- Job: spread the light of a signal lamp round a vehicle's corner, and hold both the lamp and its outer lens.
- Number: 800 a year, four to a vehicle.
- Datum: the centre of the corner's curve, at the window's mid-height.
- Body skin: inner radius 58.1, 1.9 thick. Its window is 18 high and runs round the corner, ending 10 past the datum along the flank and 50 past it along the end face.
- Lens: 2 thick, lies in the window and is carried from behind.
- Lamp: a flexible LED strip 12 wide and 3 thick, 24 V and 1 W, fixed inside.
- It goes in from inside the body, and has to suit all four corners.
- Indoor use, with knocks from passing loads.

A bare LED strip shows as dots, so the light has to pass through something milky that also bridges the window. Opal acrylic does both, and 1 W won't soften it. I cut a flat strip by laser and bend it hot over a form; 800 a year don't justify an injection mould.

It is 3 mm thick, with an outer radius of 58.1 to lie against the skin. At 34 high it laps the 18 mm window by 8 above and below, and its straight ends run 8 past the window's: 18 along the flank and 58 along the end face. That lap is the glued joint, and the lens is glued to the face that shows in the window.

The two ends differ in length, but the band is symmetrical about its mid-height. Turned upside down it fits the opposite hand, so one part serves every corner.

The model, in FreeCAD:

```python
"""Diffuser."""

import math

import FreeCAD as App
import Part
from FreeCAD import Vector

LENGTH = 820
WIDTH = 560
CORNER = 60
SKIN = 1.9
END, FLANK = LENGTH / 2, WIDTH / 2
LENS_X = 340
LENS_Y = 170
LENS_H = 18
DIFFUSER_T = 3
DIFFUSER_LAP = 8


def strip(ends, thickness, radius):
    """The section of a sheet that is bent along a middle line, with this inner radius."""
    outer = radius + thickness
    c = math.sqrt(0.5)
    a, b = Vector(-ends[0], outer, 0), Vector(0, outer, 0)
    d, e = Vector(outer, 0, 0), Vector(outer, -ends[1], 0)
    f, g = Vector(radius, -ends[1], 0), Vector(radius, 0, 0)
    h, i = Vector(0, radius, 0), Vector(-ends[0], radius, 0)
    edges = [
        Part.LineSegment(a, b).toShape(),
        Part.Arc(b, Vector(outer * c, outer * c, 0), d).toShape(),
        Part.LineSegment(d, e).toShape(),
        Part.LineSegment(e, f).toShape(),
        Part.LineSegment(f, g).toShape(),
        Part.Arc(g, Vector(radius * c, radius * c, 0), h).toShape(),
        Part.LineSegment(h, i).toShape(),
        Part.LineSegment(i, a).toShape(),
    ]
    return Part.Face(Part.Wire(edges))


def corner_band(inner, thickness, height, more):
    """A band round a corner of the body, about the corner's centre."""
    ends = END - CORNER - LENS_X + more, FLANK - CORNER - LENS_Y + more
    section = strip(ends, thickness, inner).translated(Vector(0, 0, -height / 2))
    return section.extrude(Vector(0, 0, height))


def make_diffuser():
    """Laps the window from inside, and carries lens and lamp."""
    return corner_band(CORNER - SKIN - DIFFUSER_T, DIFFUSER_T, LENS_H + 2 * DIFFUSER_LAP, DIFFUSER_LAP)


result = make_diffuser()
Part.show(result)
```
